A 40 kg robot, payload included, drives on four wheels when its climbing tracks are raised. It steers by skidding. Each wheel needs a tread.

- The wheel's rim is a plain aluminium cylinder, 140 mm across and 43 mm wide.
- The axle must ride 80 mm above hard ground, because the track beside the wheel reaches down 79.5 mm.
- A cover on the hull stands 88 mm from the axle.
- One wheel may carry the whole weight for a moment, about 400 N. Peak drive torque is 14 Nm.
- Ground: tarmac, gravel, wet grass, mud and stair edges.
- Quantity: 80 a year.

Skid steering scrubs the tread sideways and stair edges tear at it, so I take natural rubber. It is compression-moulded as a closed ring, with no joint to open.

A band 8 mm thick covers the rim over its full 43 mm. Sixteen cleats stand 6 mm above it and bring the radius to 84 mm, 4 mm clear of the hull's cover. They are 31 mm apart, so a stair edge can catch between them. Each narrows from about 7 mm at the root to 4 mm at the tip, which stiffens it. The section is the same across the whole width.

With a band of only 4 mm the radius is 80 mm, and the tyre rides too low between cleats. When it stands on two of them, their near edges are 9.8° to each side of the vertical, and the axle is only 80 × cos 9.8° = 78.8 mm up. That is 1.2 mm short, and the track can touch the ground. The rubber gives too. At 65 Shore A its modulus is about 5 MPa, so a cleat that carries the whole 400 N on 5.5 × 43 mm is squeezed by 1.7 MPa and loses a third of its height, or 2 mm.

Taller cleats alone don't cure this: at 8 mm they reach a radius of 82 mm, but one that carries 400 N loses 2.7 mm and lets the axle down to 79.3 mm. So I thicken the band to 8 mm and keep the cleats at 6 mm. Under 400 N one cleat and the band beneath it give about 3 mm, and the axle is 81 mm up. On two cleats it starts at 84 × cos 9.9° = 82.7 mm; they share the load and give about 2 mm, which leaves 80.7 mm.

The ring is bonded to the rim. At 70 mm radius the peak torque pulls with 200 N on 18,900 mm² of bond, or 0.01 MPa, so the rim needs no keying.

The part in build123d (millimetres):

```python
"""Tyre. Z runs outward along the axle from the robot's middle, so the rim lies between 114 and 157."""

from functools import cache
from math import atan2, cos, degrees, hypot, radians, sin
from build123d import *

WHEEL_FROM, WHEEL_TO, WHEEL_D, TYRE_BAND, TYRE_CLEATS = 114, 157, 140, 8, 16
TYRE_CLEAT_HIGH = 6  # on this band, it keeps the loaded axle 80 up, even between two cleats


def heading(way):
    """The unit vector of a way such as "-Y"."""
    return Vector(*[float(way[0] + "1") * (way[1] == axis) for axis in "XYZ"]) if isinstance(way, str) else Vector(way).normalized()


def level(axis, at):
    """The sketch plane square to an axis; its coordinates are the other two, in their order."""
    return {"X": Plane.YZ.offset(at), "Y": Plane.XZ.offset(-at), "Z": Plane.XY.offset(at)}[axis]


def polar(r, angle, about=(0, 0)):
    return (about[0] + r * cos(radians(angle)), about[1] + r * sin(radians(angle)))


def shifted(points, by):
    return [(a + by[0], b + by[1]) for a, b in points]


def swung(points, angle):
    return [polar(hypot(*p), degrees(atan2(p[1], p[0])) + angle) for p in points]


def outline(*corners, r=0):
    """A polygon; a corner's third number is its own radius."""
    with BuildSketch() as sketch:
        Polygon(*[c[:2] for c in corners], align=None)
        for c in corners:
            if radius := c[2] if len(c) > 2 else r:
                fillet(sketch.vertices().sort_by_distance((*c[:2], 0))[0], radius)
    return sketch.sketch


def pad(sketch, axis, start, end, mode=Mode.ADD, on=Location()):
    """Extrudes a sketch along an axis, from one coordinate to another."""
    along = (on * Pos(heading("+" + axis))).position - on.position
    extrude(on * (level(axis, min(start, end)) * sketch), abs(end - start), dir=along, mode=mode)


def cleat(at, angle, high):
    """A rib that stands on a tread at a point, pointing along an angle."""
    return outline(*shifted(swung([(-1, -3.7), (high, -2), (high, 2), (-1, 3.7)], angle), at))


@cache
def make_tyre():
    tread = WHEEL_D / 2 + TYRE_BAND
    with BuildPart() as tyre:
        with BuildSketch() as section:
            Circle(tread)
            add([cleat(polar(tread, a), a, TYRE_CLEAT_HIGH) for a in [360 * k / TYRE_CLEATS for k in range(TYRE_CLEATS)]])
            Circle(WHEEL_D / 2, mode=Mode.SUBTRACT)
        pad(section.sketch, "Z", WHEEL_FROM, WHEEL_TO)
    return tyre.part


result = make_tyre()
```
